Seal wanted for the last joint of a motor's drive, where a cast heat sink closes a cast frame. It is opened for service, and must keep out dust and splashes at up to 75 °C.

From the shaft axis, seen from the rear: both castings share an outline 70 mm wide from y = −43 to 103.5, joined with a block 89 × 66 about the axis. The heat sink's rim is 3 mm wide, with lugs 8.5 wide round the upper screws, and its parts beyond the 70 mm width are solid. The frame is hollow there, with a wall 3 mm thick and a boss 6.5 mm across round each screw.

Six M3 screws cross the joint at (±38.2, ±26.5) and (±18.9, 97). Round each, a metal stop 5.6 mm across holds the castings 0.8 mm apart. Two 3 mm dowels cross at (±39.5, 0), and the heat sink slides along them as it closes. The screw holes are open to the outside at their heads. Quantity: 6,000 a year.

With metal stops at every screw the seal carries no clamping load, so soft closed-cell foam will do: 1.2 thick, squeezed by a third to 0.8. It is die-cut in one piece, without a joint to leak.

Outside, it follows the castings. Inside, it follows the heat sink's 3 mm rim, and the side blocks stay covered in full.

Water can come down a screw hole, so each stop needs foam all round it. The holes are 6 mm for the 5.6 mm stops, and at least 3.1 mm of foam surrounds them. At the two upper screws the rim is too narrow for that, so lugs 12.2 wide reach inward round them; the heat sink's own lugs squeeze only the first 1.2 mm of foam there.

At the four side screws the foam alone falls short. The frame's bosses reach only 3.25 mm from the screw's axis and the foam starts at 3 mm, so toward the inside just 0.25 mm of it is squeezed, which the play of a die-cut hole can use up. So these four are M3 × 12 sealing screws, with a captive O-ring under the head, which keeps water out of the hole. Their heads are 5.5 mm across, since the heat sink's side stands only 3.2 mm from the screw's axis.

The dowels get 3.4 mm holes, which let them pass without dragging the foam along.

CAD program (build123d, mm):

```python
"""Sink gasket."""

from build123d import *

CAST_WALL = 3
CAST_FILLET = 1
CLEAR = {3: 3.4, 4: 4.5}
GASKET_T = 1.2
FLANGE_W = 86
AXIS_Z = FLANGE_W / 2
SHOULDER_W = 89
SHOULDER_H = 66
SHOULDER_R = 5
SINK_W = 70
SINK_H = 146.5
SINK_EDGE_R = 1.5
SINK_R = 2.5
FIN_PITCH = 9.45
SINK_SCREW_AT, SINK_DOWEL_X = (38.2, 26.5), 39.5  # these screws seal under their heads
TOP_SCREW_AT = (2 * FIN_PITCH, 97)  # between two fins
LAND_HOLE = 6
GASKET_WEB = 3.1


def both_sides(x, y):
    return [(-x, y), (x, y)]


def four_corners(x, y):
    return both_sides(x, -y) + both_sides(x, y)


SINK_SCREWS, TOP_SCREWS, SINK_DOWELS = four_corners(*SINK_SCREW_AT), both_sides(*TOP_SCREW_AT), both_sides(SINK_DOWEL_X, 0)


def sharp_corners(sketch):
    """The vertices at which two edges of a sketch's builder meet at an angle."""
    ends = [(e.position_at(t), e.tangent_at(t)) for e in sketch.edges() for t in (0, 1)]
    ways = lambda v: [way for at, way in ends if (at - Vector(v)).length < 1e-4]
    return [v for v in sketch.vertices() if abs(ways(v)[0].dot(ways(v)[1])) < 0.99]


def sink_outline(inset=0, ears=False):
    with BuildSketch() as outline:
        with Locations((0, SINK_H / 2 - AXIS_Z)):
            RectangleRounded(SINK_W - 2 * inset, SINK_H - 2 * inset, SINK_R if inset else SINK_EDGE_R)
        if ears:
            RectangleRounded(SHOULDER_W, SHOULDER_H, SHOULDER_R)
            fillet(outline.vertices().filter_by(lambda v: abs(abs(v.X) - SINK_W / 2) + abs(abs(v.Y) - SHOULDER_H / 2) < 0.01), 2)
    return outline.sketch


def sink_room_outline(lug_d):
    """The heat sink's tub inside, with a lug for each upper screw."""
    with BuildSketch() as room:
        add(sink_outline(CAST_WALL))
        with Locations(*[(x, y + 5) for x, y in TOP_SCREWS]):
            SlotCenterToCenter(10, lug_d, rotation=90, mode=Mode.SUBTRACT)
        fillet(sharp_corners(room), 1.6 * CAST_FILLET)
    return room.sketch


def sink_gasket_outline():
    with BuildSketch() as outline:
        add(sink_outline(ears=True))
        add(sink_room_outline(LAND_HOLE + 2 * GASKET_WEB), mode=Mode.SUBTRACT)
        with Locations(*SINK_SCREWS, *TOP_SCREWS):
            Circle(LAND_HOLE / 2, mode=Mode.SUBTRACT)
        with Locations(*SINK_DOWELS):
            Circle(CLEAR[3] / 2, mode=Mode.SUBTRACT)
    return outline.sketch


outline = sink_gasket_outline()
thickness = GASKET_T

with BuildPart() as piece:
    extrude(outline, amount=thickness)

result = piece.part
```
